A 1 mm aluminium sheet wraps round a robot's shoulder and runs out flat along the front of the arm. It is screwed down only at its far end, and something has to keep the rest of the flat from lifting.
- The flat is 77 wide and 108 long, measured from where the bend ends.
- Two M3 threads lie under it, 100 mm from the bend and 14 mm either side of the middle.
- The arm's side plates stand 78 mm apart.
- From 34 mm onward a front cover lies 3.3 mm above the sheet.
- Loads: a push or pull by hand. Indoors.
- 150 a year, black like the sheet.

Washers under the two screws would hold the sheet only at its end and leave over 80 mm of it free. I lay a strip over the flat instead, from 17 to 108 mm, as wide as the sheet itself, so it has 0.5 mm to each side plate.

It is 3 mm thick. Stiffness goes with the cube of thickness, so it is 27 times as stiff as the sheet beneath. It also nearly fills the 3.3 mm under the front cover: if somebody pulls at it, it meets the cover after 0.3 mm.

Screw heads must not stand up there, so the two holes are countersunk; an M3 head needs 1.9 mm of the thickness. The strip is a flat blank in 5052, cut by laser, with corners rounded by 1 mm, then drilled, countersunk and painted.

The part in CadQuery (millimetres):

```python
"""Shroud strip."""

import cadquery as cq

CLEAR = {2.5: 2.9, 3: 3.4, 4: 4.5, 5: 5.5, 8: 9}
SUNK_HEAD = 2.24  # ISO 10642 head, in screw diameters
UPPER_IN = 39
SHROUD_END = 108
STRIP_START, STRIP_T, STRIP_SCREW = 17, 3, 14
UPPER_SPACERS = (100, 158)

STRIP_HOLES = [(UPPER_SPACERS[0], side * STRIP_SCREW) for side in (1, -1)]
SHROUD_HALF = UPPER_IN - 0.5

strip = (
    cq.Workplane("XY")
    .center((STRIP_START + SHROUD_END) / 2, 0)
    .box(SHROUD_END - STRIP_START, 2 * SHROUD_HALF, STRIP_T, centered=(True, True, False))
    .edges("|Z")
    .fillet(1)
    .faces(">Z")
    .workplane(origin=(0, 0, 0))
    .pushPoints(STRIP_HOLES)
    .cskHole(CLEAR[3], SUNK_HEAD * 3, 90)
)

result = strip
```
